This beam carries the two rear wheel axles inside the rubber track of a slope mower, 600 a year. From its front end and underside, the axles' 28 mm sleeves cross it at 123 mm along and 25 mm up, and at 332 mm along and 50 mm up; a 4 mm plate closes each end, and a 50 mm wide support leg lies on its inboard face, from 15 mm ahead of the front end to 35 mm behind it, reaching down to 44 mm above the underside. When the machine climbs, the rear axle can take 1.5 kN alone, and the track, taut with up to 2.3 kN where it turns up to the sprocket, pulls that axle 2.1 kN up and 3.4 kN forward; the wheels leave a space 68 mm wide, the track's lugs pass 69 mm from the rear axle's centre, sprocket teeth pass 138 mm above the underside, and mud gets everywhere.

Two axle heights and a side-mounted leg call for a deep, closed section. I use 50 × 100 × 3 tube of S235, 368 mm long, with both ends sawn square. It leaves 9 mm to the wheels on each side and 38 mm under the sprocket. The rear plate's lower edge, 40 mm behind the rear axle and 50 mm below it, is 64 mm from its centre, which leaves 5 mm to the lugs.

A 60 mm high tube would not do: the rear sleeve reaches 64 mm above the underside and would break through its top. With 100 mm, that sleeve sits at mid-height and the leg gets 56 mm of side wall to weld to.

The 28 mm holes go through both walls in one jig, so the sleeves lie square. The lower one ends 11 mm above the underside, clear of the tube's rounded corner. With 1.5 kN from the ground and 2.1 kN from the track on the rear axle, the beam sees 3,600 × 297 / 21,700 = 49 MPa beside the leg. The track's forward pull adds 3,400 / 850 = 4 MPa, and S235 yields at 235 MPa.

The model, in CadQuery:

```python
"""Rear beam. x runs back from its front end; z = 0 is at mid-height, 50 mm above the underside."""

import cadquery as cq

PLATE = 4
TRACK_BELT = (13, 17)
TREAD_H = 13
TRACK_IN = TRACK_BELT[1] + TREAD_H  # the wheels run at this height
END_R, MID_R = 95, 75
STATIONS = ((-412, TRACK_IN + END_R), (-70, TRACK_IN + MID_R), (223, TRACK_IN + MID_R), (432, TRACK_IN + END_R + 5))
BEAM_W = 50
BEAM_Z = 80
REAR_BEAM_H = 100
BEAM_X = (-315, 96, 468)  # along the machine: front and rear end of the beam ahead, then this beam's rear end
SLEEVE_D = 28

wall = 3
length = BEAM_X[2] - BEAM_X[1] - PLATE
holes = [(x - BEAM_X[1] - PLATE, z - BEAM_Z - REAR_BEAM_H / 2) for x, z in STATIONS[2:]]

bore = (
    cq.Workplane("XY")
    .box(length, BEAM_W - 2 * wall, REAR_BEAM_H - 2 * wall, centered=(False, True, True))
    .edges("|X")
    .fillet(0.5 * wall)
)
sleeves = (
    cq.Workplane("XZ")
    .pushPoints(holes)
    .circle(SLEEVE_D / 2)
    .extrude(BEAM_W / 2, both=True)
)

result = (
    cq.Workplane("XY")
    .box(length, BEAM_W, REAR_BEAM_H, centered=(False, True, True))
    .edges("|X")
    .fillet(1.5 * wall)
    .cut(bore)
    .cut(sleeves)
)
```
